Please design the lid for a pump motor's terminal box. It covers live 380 V terminals, must not feed a fire and has to keep splashes out to IP44. An electrician removes it with a screwdriver.

Heights count from the box's rim, and positions from its centre.
- **Rim:** 85 mm square outside, corners R3.5, 4 mm wide.
- **Threads:** four M4 on a 71 mm square. They begin 18.5 mm below the rim and are 9 mm deep.
- **Seal:** a sponge ring 82.6 mm square outside, 2.8 mm wide at the sides and 1.5 mm thick. It is stuck to the lid and must be squeezed to 1 mm, however hard the screws are turned.
- **Terminals:** six studs reach 17 mm above the rim, within 30 mm of the centre. Wires bend above and beside them.
- **Rating plate:** 66 mm square, 0.46 mm thick, with 4.5 mm corner notches, glued on top.

The motor frame can reach 100 °C. The rim runs cooler, but by how much has not been measured. 6,000 lids a year.

Flame-retardant ABS insulates the live parts and, at 6,000 a year, can be moulded with all details in one shot. It softens near 90 °C, so the rim's temperature must be measured before release.

A lip 1 mm high and 1 mm wide runs round the edge and stands on the box's rim. It stops the lid when the sponge is at 1 mm, so the squeeze does not depend on the screwdriver. The wall's foot is 4 mm wide: lip, 0.2 mm of play and the 2.8 mm sponge.

The lid is 30 mm high above the sponge's seat, which leaves 10.5 mm between the studs and its ceiling for wires. The screws sit in deep corner wells, 2.5 mm above that seat. An M4 × 30 screw then engages 30 − 2.5 − 1 − 18.5 = 8 mm of thread.

The top is 2.5 mm thick under a 1 mm recess for the rating plate, which also hides the sprue mark. The outside has 2° of draft. Each side carries a recessed panel with nine ribs.

CAD program (FreeCAD, mm):

```python
"""Terminal lid. Corner posts with sunk screws, a ribbed panel in each side and a recess for the rating plate; the gasket's seat is z = 0."""

import math

import FreeCAD as App
import Part
from FreeCAD import Vector

BOX_W = 85
BOX_CORNER = 3.5
BOX_WALL = 4
LID_LIP_H = 1
LID_LIP_W = 1
LID_H, LID_DRAFT, LID_WALL, LID_SCREW_PITCH, LID_SEAT_H, LID_BOSS_R = 30, 2, 2.5, 71, 2.5, 5.5
LID_FILLET, LID_EDGE_R = 0.7, 0.5
SPRUE_SPOT_D = 4
PANEL_W, PANEL_SILL, PANEL_DEPTH, PANEL_DRAFT = 48, 7, 1.4, 7
PANEL_RIBS, PANEL_RIB_PITCH, PANEL_RIB_H = 9, 4.6, 12
PLATE_W = 66
PLATE_NOTCH = 4.5
PLATE_RECESS = 1


def four_sides(side, z):
    """A closed wire from the +x side and its corner, repeated at each quarter turn. Two points make a line, three an arc."""
    edges = []
    for c, s in ((1, 0), (0, 1), (-1, 0), (0, -1)):
        for points in side:
            p = [Vector(c * x - s * y, s * x + c * y, z) for x, y in points]
            curve = Part.Arc(*p) if len(p) == 3 else Part.LineSegment(*p)
            edges.append(curve.toShape())
    return Part.Wire(edges)


def rounded_square(width, radius, z=0):
    half = width / 2
    k = half - radius
    m = k + radius * math.sqrt(0.5)
    return four_sides([[(half, -k), (half, k)], [(half, k), (m, m), (k, half)]], z)


def notched_square(width, notch, radius, z):
    """A square without its corners, which are cut back to the notch; the notch's inner corner is round."""
    half = width / 2
    k = notch + radius
    m = k - radius * math.sqrt(0.5)
    return four_sides([
        [(half, -notch), (half, notch)],
        [(half, notch), (k, notch)],
        [(k, notch), (m, m), (notch, k)],
        [(notch, k), (notch, half)],
    ], z)


def wedge(side, front):
    """The body with one outline from the side, in (x, z), and another from the front, in (y, z)."""
    side_points = [Vector(x, -BOX_W, z) for x, z in side + side[:1]]
    front_points = [Vector(0, y, z) for y, z in front + front[:1]]
    along_y = Part.Face(Part.makePolygon(side_points)).extrude(Vector(0, 2 * BOX_W, 0))
    along_x = Part.Face(Part.makePolygon(front_points)).extrude(Vector(BOX_W, 0, 0))
    return along_y.common(along_x)


def all_round(shape):
    """The shape on each of the four sides."""
    return [shape.rotated(Vector(0, 0, 0), Vector(0, 0, 1), angle) for angle in (0, 90, 180, 270)]


def top_edges(shape):
    return max(shape.Faces, key=lambda face: face.CenterOfMass.z).Edges


def slope(angle):
    return math.tan(math.radians(angle))


def box_opening(height, wall, boss_r):
    """The inside of the terminal box or its lid, with a screw boss in each corner."""
    return notched_square(BOX_W - 2 * wall, LID_SCREW_PITCH / 2 - boss_r, boss_r, height)


def screw_well(radius, floor, top):
    """The room of a moulded M4 hole and the well for its head, both with draft."""
    head = Part.makeCone(radius, radius + 0.3, top - floor, Vector(0, 0, floor))
    head = head.makeFillet(0.3, [e for e in head.Edges if e.BoundBox.ZMax < floor + 0.1])
    return head.fuse(Part.makeCone(2.2, 2.3, floor))


def lid_panel(wall=0):
    """The recess in the lid's +x side, which deepens toward the top; with a wall, the bulge that it makes inside, which runs out into the sill."""
    half, side, sill = BOX_W / 2, PANEL_W / 2 + wall, 0 if wall else PANEL_SILL
    floor, rise = half - PANEL_SILL * slope(LID_DRAFT) - PANEL_DEPTH - wall + (PANEL_SILL - sill) * slope(PANEL_DRAFT), LID_H - sill
    flare = rise * slope(1)
    return wedge(
        [(half + 1, sill), (floor, sill), (floor - rise * slope(PANEL_DRAFT), LID_H), (half + 1, LID_H)],
        [(-side, sill), (side, sill), (side + flare, LID_H), (-side - flare, LID_H)],
    )


def sprue_spot():
    """The drill point's dimple under the rating plate, where the sprue stood"""
    r, recess = SPRUE_SPOT_D / 2, LID_H - PLATE_RECESS
    return Part.makeCone(0, r, 0.6 * r, Vector(0, 0, recess - 0.6 * r))


def plate_outline(height, play):
    notch = PLATE_NOTCH - play
    return notched_square(PLATE_W + 2 * play, PLATE_W / 2 - notch, notch - 0.5, height)


lean, ceiling, rib_top = slope(LID_DRAFT), LID_H - PLATE_RECESS - LID_WALL, PANEL_SILL + PANEL_RIB_H
sill = BOX_W / 2 - PANEL_SILL * lean
run_out = sill - PANEL_DEPTH - PANEL_RIB_H * slope(PANEL_DRAFT)
rib = wedge(
    [(run_out - 1, PANEL_SILL), (sill - 0.1, PANEL_SILL), (run_out + 0.3, rib_top), (run_out - 1, rib_top)],
    [(-1, PANEL_SILL), (1, PANEL_SILL), (0.8, rib_top), (-0.8, rib_top)],
)

panel = lid_panel()
panel = panel.makeFillet(LID_FILLET, [e for e in panel.Edges if e.CenterOfMass.x < BOX_W / 2 and e.CenterOfMass.z < LID_H - 1])
panel = panel.cut([rib.translated(Vector(0, (i - (PANEL_RIBS - 1) / 2) * PANEL_RIB_PITCH, 0)) for i in range(PANEL_RIBS)])

room = Part.makeLoft([
    box_opening(0, BOX_WALL, LID_BOSS_R),
    box_opening(ceiling, BOX_WALL + ceiling * lean / 2, LID_BOSS_R + 0.7),
], True, True)
room = room.cut(all_round(lid_panel(LID_WALL)))
# the upright edges where the bosses meet the walls
corners = [
    e for e in room.Edges
    if e.BoundBox.ZLength > ceiling - 1
    and max(abs(e.CenterOfMass.x), abs(e.CenterOfMass.y)) > LID_SCREW_PITCH / 2 + 1
]
room = room.makeFillet(LID_FILLET, corners + top_edges(room))

lid = Part.makeLoft([
    rounded_square(BOX_W, BOX_CORNER),
    rounded_square(BOX_W - 2 * LID_H * lean, BOX_CORNER - LID_H * lean, LID_H),
], True, True)
lid = lid.cut(all_round(panel))
lid = lid.makeFillet(LID_EDGE_R, top_edges(lid))
lid = lid.cut(room)

lip = Part.Face(rounded_square(BOX_W, BOX_CORNER)).extrude(Vector(0, 0, -LID_LIP_H))
lip = lip.cut(Part.Face(rounded_square(BOX_W - 2 * LID_LIP_W, BOX_CORNER)).extrude(Vector(0, 0, -LID_LIP_H)))
lid = lid.fuse(lip)

lid = lid.cut(Part.Face(plate_outline(LID_H, 0.2)).extrude(Vector(0, 0, -PLATE_RECESS)))
lid = lid.cut(sprue_spot())
well = screw_well(4.3, LID_SEAT_H, LID_H)
at = LID_SCREW_PITCH / 2
lid = lid.cut([well.translated(Vector(x, y, 0)) for x in (-at, at) for y in (-at, at)])

result = lid
Part.show(result)
```
